An air cylinder hangs from a machine frame by this piece, at its rod end. Take the cylinder's axis and the front face of its head as datums.

The head is 63.5 mm square, with a 35 mm recess in which a loose 34.5 mm collar must be kept. In front of the collar a 28.53 mm pilot stands 15.9 mm out from the head. It must centre this piece and still enter the frame's locating hole by at least 5 mm. Four tie rods come through the head on a 46.74 mm square and end in 8 mm of 5/16-24 thread. They pull 9.4 kN each, and nothing may touch the flat frame but this piece's own face. The frame has tapped 5/16 in holes at ±42.86 and ±23.37 mm, on a 120 x 70 mm pad.

The cylinder pushes with 2.8 kN. Indoors, oily. 2,000 a year.

The thickness is boxed in. The tie rods need over 8 mm to stay inside the face, and the pilot allows at most 15.9 - 5 = 10.9 mm. Flat S355 bar of 9.5 mm sits between: the rod tips end 1.5 mm inside, and the pilot enters the frame by 6.35 mm.

The tie rods screw straight into tapped holes, because nuts would stand on the frame side. The 28.575 mm bore fits the pilot closely and is smaller than the collar, so it traps it.

The plate is 104.8 x 63.5 mm, which leaves 4.8 mm of steel beyond the 9.5 mm mounting holes at the ends and 3.6 mm at the long edges. Under full push the tie rods pull 19.5 mm inside the frame bolts. Across the bore, the weakest section, that makes 1,400 x 19.5 / 528 = 52 MPa.

The bar is sawn, then bore and holes are cut in one set-up so that pilot, tie rods and bolts agree. Paint finishes it, with bore and tapped holes masked: the pilot has only 0.045 mm of play, which a coat would fill.

The part in OpenSCAD (millimetres):

```openscad
// Flange.

$fn = 96;

INCH = 25.4;
EDGE = 0.4; // edge break
BLOCK = 2.5 * INCH;
CORNER_R = 0.5;
TIE_SQUARE = 1.84 * INCH;
TIE_D = 7.88; // the tie rods' class 2A crests measure 7.73 to 7.91; the 2B threads here are drawn alike
FLANGE_L = 4.125 * INCH;
FLANGE_T = 0.375 * INCH;
FLANGE_BORE = 1.125 * INCH;
MOUNT_SPAN = 3.375 * INCH;
MOUNT_HOLE = 0.375 * INCH;

eps = 0.01;

module at_corners(x, y) {
    for (sx = [-1, 1], sy = [-1, 1])
        translate([sx * x / 2, sy * y / 2, 0])
            children();
}

module plate() {
    hull()
        at_corners(FLANGE_L - 2 * CORNER_R, BLOCK - 2 * CORNER_R) {
            cylinder(h = FLANGE_T, r = CORNER_R - EDGE);
            translate([0, 0, EDGE])
                cylinder(h = FLANGE_T - 2 * EDGE, r = CORNER_R);
        }
}

// through hole with both rims chamfered
module chamfered_hole(d) {
    r = d / 2;
    rotate_extrude()
        polygon([
            [0, -eps],
            [r + EDGE + eps, -eps],
            [r, EDGE],
            [r, FLANGE_T - EDGE],
            [r + EDGE + eps, FLANGE_T + eps],
            [0, FLANGE_T + eps]
        ]);
}

module flange() {
    difference() {
        plate();
        chamfered_hole(FLANGE_BORE);
        at_corners(MOUNT_SPAN, TIE_SQUARE)
            chamfered_hole(MOUNT_HOLE);
        at_corners(TIE_SQUARE, TIE_SQUARE)
            translate([0, 0, -eps])
                cylinder(h = FLANGE_T + 2 * eps, d = TIE_D); // tapped for the tie rods
    }
}

flange();
```
